This part turns 13 LEDs into 13 evenly lit white squares in the robot's right headlight.

Datum: the middle of the lamp field, on the front face of the LED board. Columns are at 10.5 and 31.5 mm either side, rows at 9.25 and 27.75 mm above and below. Counted from the bottom, the rows have 4, 4, 3 and 2 lamps, always starting at the robot's outer side.

In front is a dark window, 3 mm thick and curved. Its inner face is about 22 mm ahead of the board at the inner end and 13 mm at the outer end. It has an opening of 17.6 × 15.6 mm, corner radius 3.8, for each lamp. The part is bonded to the window. The board hangs on it by two 2.9 mm tapping screws: one 20 mm outward and 20 down, one 20 mm inward and 20 up.

Light must not leak visibly between neighbours. 200 a year.

Thirteen separate lenses would each need aligning, so I make one block that carries them all. It is printed in opal resin: the front follows the window's curve, and 200 a year do not call for a mould.

Each lamp is a raised pad of 17 × 15 mm, which leaves 0.3 mm all round in its opening and stands a little proud of the window. Behind it a well of 13 × 11 mm opens toward the LED. The lit face is 2 mm thick. Near the middle the LED sits about 21 mm behind it, which gives the light room to spread. Walls of 7.5 to 8 mm between the wells hold back much of the stray light. Some still passes through the opal resin, and some through the 5.4 mm gap in front of the board, so I want to see a sample lit.

Two 7 mm bosses reach back 5.4 mm to the board, with 2.3 mm pilot holes. One stands between four wells, the other in the corner without lamps.

CAD program (FreeCAD, mm):

```python
"""Right lamp lens, drawn where it sits in the robot: x = 0 is the robot's middle, +x its left, +y its rear, and z = 0 the ground.
The brief's datum lies at (-171.5, -317.6, 428)."""

import math
import FreeCAD as App
import Part
from FreeCAD import Vector

SIDES = (1, -1)
HALF_WIDTH, FRONT_Y, REAR_Y = 262, -351, 355
SIDE_CROWN_R, END_CROWN_R, CORNER_R = 6000, 2000, 60
FRONT_SEAM = -219
REAR_SEAM = 261
SIDE_MID = (FRONT_SEAM + REAR_SEAM) / 2
LEAN = [(80, 2.5), (210, 1.5), (340, 0), (470, 2.8), (600, 12), (730, 27.5)]  # height, inset
WALL = 3
GLUE = 0.19
UNDER = WALL + GLUE  # depth of the window's front face under the body's outer skin
WINDOW_Z = 428
LAMP_X, LAMP_PITCH, LAMP_DOT, LAMP_ROWS = 203, (21, 18.5), (17, 15), (4, 4, 3, 2)  # outer column; rows from below
LENS_BACK_Y = -323
LAMP_BOARD_Y = -316
LAMP_GRID = 20
LENS_WALL = 2
BOARD = 1.6
LAMP_MID_X = LAMP_X - 1.5 * LAMP_PITCH[0]
BACK = Vector(0, 1, 0)
FORE = Vector(0, -1, 0)


def block(x0, x1, y0, y1, z0, z1):
    return Part.makeBox(x1 - x0, y1 - y0, z1 - z0, Vector(x0, y0, z0))


def rounded_block(x, z, w, h, r, y0, y1):
    """A block of half sizes w and h about (x, z), with its edges along Y rounded."""
    body = block(x - w, x + w, y0, y1, z - h, z + h)
    return body.makeFillet(r, [e for e in body.Edges if abs(e.tangentAt(e.FirstParameter).y) > 0.9])


def corner_centre(end):
    """Centre of a corner arc of the plan; end is -1 in front and 1 behind."""
    x, y = 0, FRONT_Y if end < 0 else REAR_Y
    crown = y - end * END_CROWN_R
    for _ in range(20):
        x = HALF_WIDTH - SIDE_CROWN_R + math.sqrt((SIDE_CROWN_R - CORNER_R) ** 2 - (y - SIDE_MID) ** 2)
        y = crown + end * math.sqrt((END_CROWN_R - CORNER_R) ** 2 - x * x)
    return Vector(x, y, 0), Vector(0, crown, 0)


def plan(inset, z=0):
    """The body's outline of eight arcs, inset all round, at height z."""
    def flip(p):
        return Vector(-p.x, p.y, p.z)

    ends = []
    for end, apex in ((-1, FRONT_Y + inset), (1, REAR_Y - inset)):
        centre, crown = corner_centre(end)
        out = (centre - crown).normalize()
        side = (centre - Vector(HALF_WIDTH - SIDE_CROWN_R, SIDE_MID, 0)).normalize()
        middle = (out + side).normalize()
        points = [Vector(0, apex, 0)] + [centre + way * (CORNER_R - inset) for way in (out, middle, side)]
        ends.append([p + Vector(0, 0, z) for p in points])
    (f, f0, f1, f2), (r, r0, r1, r2) = ends
    flank = Vector(HALF_WIDTH - inset, SIDE_MID, z)
    right = [(f0, f1, f2), (f2, flank, r2), (r2, r1, r0)]
    left = [[flip(p) for p in arc[::-1]] for arc in right[::-1]]
    arcs = [(flip(f0), f, f0), *right, (r0, r, flip(r0)), *left]
    return Part.Wire([Part.Arc(*arc).toShape() for arc in arcs])


def lean(z):
    """How far the wall stands in from the plan at height z."""
    return sum(inset * math.prod((z - other) / (h - other) for other, _ in LEAN if other != h) for h, inset in LEAN)


def hull(depth):
    """All that lies deeper than depth under the outer skin."""
    return Part.makeLoft([plan(inset + depth, z) for z, inset in LEAN], True, False, False, 8)


def wall_at(x, z, depth):
    """The y of the front wall at depth under the skin."""
    inset = lean(z) + depth
    return FRONT_Y + END_CROWN_R - math.sqrt((END_CROWN_R - inset) ** 2 - x * x)


def lamp_dots(side):
    return [(side * (LAMP_X - column * LAMP_PITCH[0]), WINDOW_Z + (row - 1.5) * LAMP_PITCH[1]) for row, count in enumerate(LAMP_ROWS) for column in range(count)]


def lamp_screws(side):
    return [(side * (LAMP_MID_X + s * LAMP_GRID), WINDOW_Z - s * LAMP_GRID) for s in SIDES]


def make_left_lamp_lens():
    lens = hull(UNDER + WALL + 0.1).common(block(LAMP_MID_X - 43, LAMP_MID_X + 43, -400, LENS_BACK_Y, WINDOW_Z - 40, WINDOW_Z + 40))
    w, h = (size / 2 for size in LAMP_DOT)
    dots = [rounded_block(x, z, w, h, 3.5, wall_at(x, z, 1.5), LENS_BACK_Y) for x, z in lamp_dots(1)]
    lens = lens.fuse(dots).removeSplitter()

    w, h = (size / 2 - LENS_WALL for size in LAMP_DOT)
    wells = []
    for x, z in lamp_dots(1):  # a light well behind each dot leaves a thin opal face
        y = wall_at(x, z, 1.5) + LENS_WALL
        wells.append(rounded_block(x, z, w, h, 3, y, y + 30))
    lens = lens.cut(wells)

    board_y = LAMP_BOARD_Y - BOARD
    posts = [Part.makeCylinder(7 / 2, board_y - LENS_BACK_Y, Vector(x, LENS_BACK_Y, z), BACK) for x, z in lamp_screws(1)]
    lens = lens.fuse(posts).removeSplitter()
    holes = [Part.makeCylinder(2.3 / 2, 9, Vector(x, board_y, z), FORE) for x, z in lamp_screws(1)]
    return lens.cut(holes)


part = make_left_lamp_lens()

result = part.mirror(Vector(0, 0, 0), Vector(1, 0, 0))
Part.show(result)
```
